- Outer half of an open gearbox that also props a robot's deck 42 mm above its base.
- Datum: x forward and h up from the base under the axle; depth inward from the outer face.
- Axle 4 mm at (0, 14.5), 120 rpm; 2.3 N on the tyre, 17.5 outside. The wheel's rim starts 10.5 outside.
- Rods of 3 mm to be held at (−14.9, 20.7), (−2.6, 29.3) and (−19.3, 37.4).
- Gears 24.7 wide on the first rod, second rod and axle, with outer faces at depths 2.5, 6.5 and 10.5.
- Motor: can 21 wide, axis (−27.2, 12.1), front at depth 7.6, pressed outward; pinion nose 4.5 wide reaches depth 0.1.
- Inner half: 2.2 screws at (−13.8, 4.7) and (−33.8, 29), meeting at depth 10.6.
- Base: 2.9 screw at x 7, depth 4.9; slot 12.4 × 2.4 at x −26.
- Battery box ahead of x 14.
- 2,000 a year.

So many seats at different depths would be slow to machine. Moulded in ABS, they all come from one tool and stay in line.

The wall is 2 mm thick, 51.5 mm long and 42 mm high, so its edges carry the deck. A tab drops into the base's slot, and a foot beside the wall takes the screw.

Three stepped posts grip the can by 0.04 mm and stop its front face. Two of them flank the first gear, and the longer of these joins a screw boss.

The axle runs in a 4.2 mm bore. A stub 6.5 mm long on the outside lengthens it to 8.5 mm and brings it closer to the tyre. Inside, a half-round shoe takes the output gear's thrust; the other half is left open for the second gear.

Rod seats are 2.98 mm for a press fit. The second rod's boss is cut back where the first gear turns. A 5.5 mm hole clears the pinion's nose.

The model, in FreeCAD:

```python
"""Left plate. The outer plate: z runs inward from its flat face."""

import FreeCAD as App
import Part
from FreeCAD import Vector
import math


def polar(centre, radius, angle):
    return (centre[0] + radius * math.cos(math.radians(angle)), centre[1] + radius * math.sin(math.radians(angle)))


GEARBOX_H = 42
AXLE_H = 14.5
SMALL_PILOT = 1.7
LARGE_PILOT = 2.3
GEARBOX_REAR = -38.5
GEARBOX_FRONT = 13
WALL = 2
DRAFT = 0.6
LEAD_IN = 0.3
ROOT_R = 0.5
LUG_HS, LUG_OUT, LUG_W, LUG_HOLE = (6, 22), 3, 5.5, 1.6
TIE_AT = (-19.3, 37.4)
ROD_FLOOR = 0.9
PRESS_BORE = 2.98
RUN_PLAY = 0.2
MODULE = 0.5
PINION_TEETH = 12
WHEEL_TEETH = 48
CENTRES = MODULE * (PINION_TEETH + WHEEL_TEETH) / 2
LAST_MESH, TRAIN_MESH = 100, 215
AXLE_AT = (0, AXLE_H)
SECOND_AT = polar(AXLE_AT, CENTRES, LAST_MESH)
FIRST_AT = polar(SECOND_AT, CENTRES, TRAIN_MESH)
MOTOR_AT = polar(FIRST_AT, CENTRES, TRAIN_MESH)
THRUST_D, THRUST_H, END_PLAY, GEAR_STEP = 5, 0.4, 0.1, 4
FIRST_DEPTH = WALL + THRUST_H + END_PLAY
SECOND_DEPTH = FIRST_DEPTH + GEAR_STEP
OUTPUT_DEPTH = SECOND_DEPTH + GEAR_STEP
MOTOR_D = 21
MOTOR_DEPTH = 7.6
POSTS = ((102, 4), (215, 4), (328, 5.5))  # angle and length; two flank the first gear, and the long one ties into a screw boss
POST_R, POST_T, POST_LIP = 8.5, 1.8, 3
MOTOR_GRIP = 0.04
BEARING_D, BEARING_L, PINION_HOLE = 7, 6.5, 5.5
SECOND_BOSS_D, GEAR_ROOM_R = 6.5, 12.7
SHOE_D, SHOE_BORE = 8, 5
JOIN_SCREWS = ((-13.8, 4.7), (-33.8, 29))
JOIN_DEPTH = MOTOR_DEPTH + POST_LIP
JOIN_BOSS_D = 5
FOOT_W, FOOT_H, FOOT_L, FOOT_HOLE_Z = 5.8, 7.5, 7.8, 4.9
PLATE_FOOT_X = 7
KEY_X = -26
KEY_L = 10
KEY_H = 4
AXLE_D = 4
AXLE_BORE = AXLE_D + RUN_PLAY
AXLE_PLAY_OUT = 0.2


def near(a, b):
    return abs(a - b) < 0.01


def inset(height):
    """How far a drafted wall leans in over that height."""
    return height * math.tan(math.radians(DRAFT))


def mouth(bore):
    """The chamfer of a bore in a face that looks up."""
    return Part.makeCone(bore / 2, bore / 2 + LEAD_IN, LEAD_IN, Vector(0, 0, -LEAD_IN))


def drafted(diameter, height):
    """A round boss or core, with draft from its root."""
    return Part.makeCone(diameter / 2, diameter / 2 - inset(height), height)


def drafted_block(length, width, height):
    """A block along x from the origin, centred on y, with draft from its root."""
    d = inset(height)
    block = Part.makeWedge(0, 0, -width / 2, -width / 2 + d, d,
                           length, height, width / 2, width / 2 - d, length - d)
    return block.rotated(Vector(0, 0, 0), Vector(1, 0, 0), 90)


def rooted(diameter, height):
    """A drafted boss with a fillet at its root."""
    disc = Part.makeCylinder(diameter / 2 + 2 * ROOT_R, ROOT_R, Vector(0, 0, -ROOT_R))
    boss = disc.fuse(drafted(diameter, height)).removeSplitter()
    return boss.makeFillet(ROOT_R, circles(boss, 0, diameter / 2))


def cored(bore, depth):
    """A cored hole that widens upward from its nominal size, with a chamfered mouth."""
    top = bore + 2 * inset(depth)
    core = Part.makeCone(bore / 2, top / 2, depth)
    return core.fuse(mouth(top).translated(Vector(0, 0, depth)))


def level_edges(shape, level):
    """The edges that lie flat at that level."""
    return [e for e in shape.Edges if near(e.BoundBox.ZMin, level) and near(e.BoundBox.ZMax, level)]


def circles(shape, level, radius):
    """The round edges of that radius at that level."""
    return [e for e in level_edges(shape, level)
            if isinstance(e.Curve, Part.Circle) and near(e.Curve.Radius, radius)]


def through(at, bore):
    """A hole through the plate and the seat on it."""
    return Part.makeCylinder(bore / 2, WALL + 2, Vector(*at, -1))


plate = Part.makeBox(GEARBOX_FRONT - GEARBOX_REAR, GEARBOX_H, WALL, Vector(GEARBOX_REAR, 0, 0))
lugs = []
for h in LUG_HS:
    lugs.append(Part.makeBox(2 * LUG_OUT, LUG_W, WALL, Vector(GEARBOX_REAR - LUG_OUT, h - LUG_W / 2, 0)))
    lugs.append(Part.makeCylinder(LUG_W / 2, WALL, Vector(GEARBOX_REAR - LUG_OUT, h, 0)))
key = Part.makeBox(KEY_L, 2 * KEY_H, WALL, Vector(KEY_X - KEY_L / 2, -KEY_H, 0))
key = key.makeFillet(1, [e for e in key.Edges if near(e.BoundBox.ZLength, WALL)])
plate = plate.fuse(lugs + [key]).removeSplitter()

# three stepped posts grip the motor's can and bear on its front face
posts = []
for angle, length in POSTS:
    place = App.Placement(Vector(*polar(MOTOR_AT, POST_R, angle), WALL), App.Rotation(Vector(0, 0, 1), angle))
    posts.append(drafted_block(length, POST_T, JOIN_DEPTH - WALL).transformed(place.toMatrix()))
plate = plate.fuse(posts).removeSplitter()
# the posts' roots lie inside the outline of the plate
post_roots = [e for e in level_edges(plate, WALL)
              if GEARBOX_REAR + 0.1 < e.CenterOfMass.x < GEARBOX_FRONT - 0.1
              and 0.1 < e.CenterOfMass.y < GEARBOX_H - 0.1]
plate = plate.makeFillet(ROOT_R, post_roots)
plate = plate.cut(Part.makeCylinder((MOTOR_D - MOTOR_GRIP) / 2, POST_LIP, Vector(*MOTOR_AT, MOTOR_DEPTH)))
plate = plate.cut(mouth(MOTOR_D - MOTOR_GRIP).translated(Vector(*MOTOR_AT, JOIN_DEPTH)))

# foot for a screw from the base
foot = drafted_block(FOOT_W, FOOT_H, FOOT_L - WALL)
plate = plate.fuse(foot.translated(Vector(PLATE_FOOT_X - FOOT_W / 2, FOOT_H / 2, WALL))).removeSplitter()
plate = plate.cut(Part.makeCylinder(LARGE_PILOT / 2, FOOT_H, Vector(PLATE_FOOT_X, 0, FOOT_HOLE_Z), Vector(0, 1, 0)))

# bosses for the screws from the frame
join_boss = rooted(JOIN_BOSS_D, JOIN_DEPTH - WALL)
join_core = cored(SMALL_PILOT - 0.1, JOIN_DEPTH - WALL)
plate = plate.fuse([join_boss.translated(Vector(x, y, WALL)) for x, y in JOIN_SCREWS]).removeSplitter()
plate = plate.cut([join_core.translated(Vector(x, y, WALL)) for x, y in JOIN_SCREWS])

# the second gear's boss, cut back where the first gear passes, with a blind seat for its rod
second_top = SECOND_DEPTH - END_PLAY
second_h = second_top - WALL
second_boss = drafted(SECOND_BOSS_D, second_h).translated(Vector(*SECOND_AT, WALL))
gear_room = Part.makeCone(GEAR_ROOM_R, GEAR_ROOM_R + inset(second_h), second_h, Vector(*FIRST_AT, WALL))
plate = plate.fuse(second_boss.cut(gear_room)).removeSplitter()
plate = plate.cut(Part.makeCylinder(PRESS_BORE / 2, second_top - ROD_FLOOR, Vector(*SECOND_AT, ROD_FLOOR)))
plate = plate.cut(mouth(PRESS_BORE).translated(Vector(*SECOND_AT, second_top)))

# seats of the other two rods
for at in (FIRST_AT, TIE_AT):
    plate = plate.fuse(Part.makeCylinder(THRUST_D / 2, THRUST_H, Vector(*at, WALL))).removeSplitter()
    plate = plate.cut(through(at, PRESS_BORE))
    plate = plate.cut(mouth(PRESS_BORE).translated(Vector(*at, WALL + THRUST_H)))

# the axle's bearing, and a half-round shoe for the output gear's thrust
outward = App.Placement(Vector(*AXLE_AT, 0), App.Rotation(Vector(1, 0, 0), 180)).toMatrix()
plate = plate.fuse(drafted(BEARING_D, BEARING_L).transformed(outward)).removeSplitter()
plate = plate.makeFillet(2 * ROOT_R, circles(plate, 0, BEARING_D / 2))
plate = plate.cut(cored(AXLE_BORE, BEARING_L).transformed(outward))
plate = plate.cut(Part.makeCylinder(AXLE_BORE / 2, WALL, Vector(*AXLE_AT, 0)))
plate = plate.cut(mouth(AXLE_BORE).translated(Vector(*AXLE_AT, WALL)))

shoe_h = OUTPUT_DEPTH - AXLE_PLAY_OUT - WALL
shoe = drafted(SHOE_D, shoe_h)
shoe = shoe.cut(Part.makeCone(SHOE_BORE / 2, SHOE_BORE / 2 + inset(shoe_h), shoe_h))
open_side = Part.Face(Part.makePolygon([
    Vector(0, -SHOE_D, 0),
    Vector(SHOE_D, -SHOE_D, 0),
    Vector(SHOE_D, -SHOE_D, shoe_h),
    Vector(-inset(shoe_h), -SHOE_D, shoe_h),
    Vector(0, -SHOE_D, 0),
])).extrude(Vector(0, 2 * SHOE_D, 0))
shoe = shoe.cut(open_side)
place = App.Placement(Vector(*AXLE_AT, WALL), App.Rotation(Vector(0, 0, 1), LAST_MESH))
plate = plate.fuse(shoe.transformed(place.toMatrix())).removeSplitter()

plate = plate.cut(through(MOTOR_AT, PINION_HOLE))
plate = plate.cut([through((GEARBOX_REAR - LUG_OUT, h), LUG_HOLE) for h in LUG_HS])

result = plate.removeSplitter()
Part.show(result)
```
